At each end of our pipe robot a small gearmotor turns a wheel on the link's own axis. I need the block that closes the link's housing and holds that wheel's shaft. Sixty a year.

Measure x forward along the shaft from the link's joint. The housing's opening is 30 mm wide (y) and 25 mm high (z), and ends at x = 87; rollers pass at x = 88. Its wall at -y is a lid, which goes on after the block. Housing screws, 2 mm, come in from both sides at x = 83, z = ±8.2.

The motor's 1.5 mm plate has its front at x = 70.5, with 2 mm screws at y = ±12.1. Two 5 mm screw heads, 2.1 mm high, stand on it at z = ±7.5.

Rear bearing: 8 x 12 x 3.5 mm, 13.6 mm flange with its seat face at x = 73.8. Front bearing: 4 x 8 x 3 mm, flange on x = 87. The shaft's set screw, at x = 78.8, must be reachable. Worst load is 30 N sideways at x = 113.

The sideways load hangs well ahead of the bearings. With their centres 11.4 mm apart, 30 N at the nose puts about 102 N on the front one and 72 N on the rear. Both must sit in one piece and in line, so the block is printed in PA12 and its 7.95 and 11.95 mm seats are reamed together in one jig.

It fills the opening from x = 70.5 to 87, 30 mm wide and 24.6 mm high, so it slides in with 0.4 mm of play in height. The front wall is 3 mm thick. The rear bearing sits in a 16 mm ring, tied to the sides by a rib 8 mm high that also takes the motor plate's screws.

A recess at the back clears the motor's screw heads and the bearing flange. Between the bearings the block is open above and below over 16 mm of width, so a hex key reaches the set screw. Solid cheeks behind the front wall take the housing screws.

CAD program (CadQuery, mm):

```python
"""Nose block. Closes the housing, and carries both bearings of the roll shaft and the motor's bulkhead."""

import cadquery as cq

LEAD_IN = 0.4
POST_L = 6.5
AXLE_D = 4
MF84 = (AXLE_D, 8, 3, (9.2, 0.6), 5.2)  # MF84ZZ: bore, outside, width, flange and inner ring
BEARING_W = MF84[2]
BEARING_SEAT = 7.95  # reamed; tight on the bearing
PILOT = 1.6
BULKHEAD_T = 1.5
END_W, END_H = 36, 33
END_TO = 87
END_WALL = 3
NOSE_ROOF = 4
NOSE_SCREWS = [(83, -8.2), (83, 8.2)]
ROLL_FACE = 69  # front of the roll motor
ROLL_D = 20
ROLL_BULKHEAD_APART = 24.2
SOCKET_SEAT, SOCKET_SEAT_X = 11.95, (73.8, 76.8)  # reamed in line with the first
NOSE_RIM, NOSE_RIB, NOSE_RING, NOSE_BOSS_X = 2, 8, 16, 80.5


def bore(place, d, depth, lead=LEAD_IN):
    """A hole from z = 0 down, with a lead-in at its mouth."""
    return place.cskHole(d, d + 2 * lead, 90, depth)


def across(x):
    """A workplane across the block's axis, facing the tip."""
    return cq.Workplane("YZ", origin=(x, 0, 0))


CAVITY_Y = END_W / 2 - END_WALL
NOSE_H = END_H - 2 * NOSE_ROOF - 0.4

back, (seat_from, seat_to) = ROLL_FACE + BULKHEAD_T, SOCKET_SEAT_X
nose = (
    across(back)
    .rect(2 * CAVITY_Y, NOSE_H)
    .extrude(END_TO - back)
    .faces("<X")
    .edges()
    .chamfer(LEAD_IN)
)

pocket_l = NOSE_BOSS_X - back - NOSE_RIM
pockets = (
    across(back + NOSE_RIM)
    .rect(2 * CAVITY_Y, NOSE_H)
    .extrude(pocket_l)
    .cut(across(back + NOSE_RIM).rect(2 * CAVITY_Y, NOSE_RIB).extrude(pocket_l))
    .cut(across(back + NOSE_RIM).circle(NOSE_RING / 2).extrude(pocket_l))
)
nose = nose.cut(pockets)

# room for the motor's screws and the bearing's flange
room = across(back).rect(ROLL_D - 1.5, ROLL_D + 1).extrude(seat_from - back).edges("|X").fillet(2)
nose = nose.cut(room)

# the way to the set screw
nose = nose.cut(across(seat_to).rect(NOSE_RING, NOSE_H).extrude(END_TO - BEARING_W - seat_to))

nose = bore(
    nose.faces("<X").workplane(offset=back - seat_from, origin=(back, 0, 0)),
    SOCKET_SEAT,
    seat_to - seat_from,
    0.3,
)
nose = bore(nose.faces(">X").workplane(origin=(END_TO, 0, 0)), BEARING_SEAT, BEARING_W, 0.3)
nose = bore(
    nose.faces("<X")
    .workplane(origin=(back, 0, 0))
    .pushPoints([(way * ROLL_BULKHEAD_APART / 2, 0) for way in (-1, 1)]),
    PILOT,
    POST_L + 0.5,
    0.3,
)
for side in ("<Y", ">Y"):
    nose = bore(
        nose.faces(side)
        .workplane(origin=(NOSE_SCREWS[0][0], 0, 0))
        .pushPoints([(0, z) for _, z in NOSE_SCREWS]),
        PILOT,
        POST_L + 0.5,
        0.3,
    )

result = nose
```
